For angled and repeated cuts, a tile cutter has a swinging arm that the tile's edge rests against. It turns on a fixed plate.

Datum: pivot axis, on the plate's top face; angles counter-clockwise from the direction of the tile stop.
- Pivot: 5 mm rivet.
- An M6 clamping stud stands at 27 mm radius, 230 degrees; an M6 guide screw at 27 mm, 329 degrees. Both go through the arm, and they must end its swing at 0 and 60 degrees.
- Reading mark on the plate at 315 degrees, starting 36.5 mm out.
- The plate reaches up to 39 mm from the pivot on the arm's side.
- At 0 degrees the guiding edge is parallel to the cut and 13 mm from the pivot, toward the cut.
- The bed's ridge is 3.5 mm below the plate's top. Tiles lie on it, from 6 mm thick.
- Tiles are nudged with 20 N.
- Wet grit; 10,000 a year.

Flat, thin and always wet: this is a stamping in stainless steel 430, 2 mm thick, with its marks pressed in.

Round the pivot it is a disc of 36.5 mm radius, which brings its rim to the reading mark. Five lines, 15 degrees apart, cover the swing. A curved slot, 6.4 mm wide at 27 mm radius, takes both stud and screw. Its ends meet the screw at 0 degrees and the stud at 60, so it needs no other stops. It leaves 6.3 mm of metal to the rim.

The blade reaches about 187 mm from the pivot, with a straight edge at 13 mm. At that height it would lie 3.5 mm above the ridge and catch only the upper part of a thin tile. So it is cranked down 3 mm, to 0.5 mm above the ridge. The crank starts 43 mm out, beyond the plate, so it clears the plate's corners through the whole swing.

A 20 N nudge at the tip needs 20 × 187 / 27 = 139 N of friction at the stud.

CAD program (OpenSCAD, mm):

```openscad
// Guide arm.

$fn = 96;

TICK_W = 0.6;
TICK_DEEP = 0.2;
SLOT_W = 6.4;
LEG_T = 3;
ARM_T = 2;
ARM_EDGE = 13;
ARM_R = 36.5;
ARM_CRANK = [-43, -LEG_T, 15];  // the blade drops to just above the ridge, and meets the thinnest tile
ARM_BLADE = [[0, ARM_EDGE], [-185, ARM_EDGE], [-187, 6], [-135, -8], [-42, -8], [-30, -20]];
ARM_FILLET = 2;
RIVET_HOLE = 5.1;
ARC_R = 27;
ARC_KNOB = 230;
ARC_STOP = 329;
ARM_SWING = 60;
ARC_INDEX = 315;
ARC_TICK = 15;
ARC_TICK_L = 3;
REACH = 200;
EPS = 0.01;

function polar(radius, angle) = radius * [cos(angle), sin(angle)];

function arc(center, radius, from, to) =
    let (steps = ceil(abs(to - from) / 2))
    [for (i = [0:steps]) center + polar(radius, from + (to - from) * i / steps)];

// Sheet with a double bend across x, bent at a radius of its thickness; at the origin its underside is z = 0.
module cranked_sheet(thickness, crank) {
    start = crank[0];
    rise = crank[1];
    angle = crank[2];
    end = start - 3 * thickness * tan(angle / 2) - abs(rise) / tan(angle);
    first = [start, -thickness];  // centres of the bends
    second = [end, rise + 2 * thickness];

    rotate([90, 0, 0])
        linear_extrude(2 * REACH, center = true)
            polygon(concat(
                [[REACH, 0], [REACH, thickness]],
                arc(first, 2 * thickness, 90, 90 + angle),
                arc(second, thickness, 270 + angle, 270),
                [[-REACH, rise + thickness], [-REACH, rise]],
                arc(second, 2 * thickness, 270, 270 + angle),
                arc(first, thickness, 90 + angle, 90)
            ));
}

module arm_outline() {
    // inner corners, then outer corners
    offset(r = -ARM_FILLET) offset(delta = ARM_FILLET)
        offset(r = ARM_FILLET) offset(delta = -ARM_FILLET)
            union() {
                intersection() {
                    circle(ARM_R, $fn = 360);
                    translate([-REACH, ARM_EDGE - 2 * REACH])
                        square(2 * REACH);
                }
                polygon(ARM_BLADE);
            }
}

module slot() {
    slack = (SLOT_W - 6) / 2 / ARC_R * 180 / PI;  // the slot's ends meet the guide screw at 0 and the knob's stud at full swing
    start = ARC_KNOB - ARM_SWING + slack;
    end = ARC_STOP - slack;
    inner = ARC_R - SLOT_W / 2;
    outer = ARC_R + SLOT_W / 2;

    polygon(concat(
        arc([0, 0], outer, start, end),
        arc(polar(ARC_R, end), SLOT_W / 2, end, end + 180),
        arc([0, 0], inner, end, start),
        arc(polar(ARC_R, start), SLOT_W / 2, start + 180, start + 360)
    ));
}

module arm_blank() {
    linear_extrude(2 * REACH, center = true)
        difference() {
            arm_outline();
            slot();
            circle(d = RIVET_HOLE);
        }
}

module ticks() {
    for (swing = [0:ARC_TICK:ARM_SWING])
        rotate(ARC_INDEX - ARM_SWING + swing)
            translate([ARM_R - 1.5 * ARC_TICK_L, -TICK_W / 2, ARM_T - TICK_DEEP])
                cube([ARC_TICK_L, TICK_W, TICK_DEEP + EPS]);
}

difference() {
    intersection() {
        cranked_sheet(ARM_T, ARM_CRANK);
        arm_blank();
    }
    ticks();
}
```
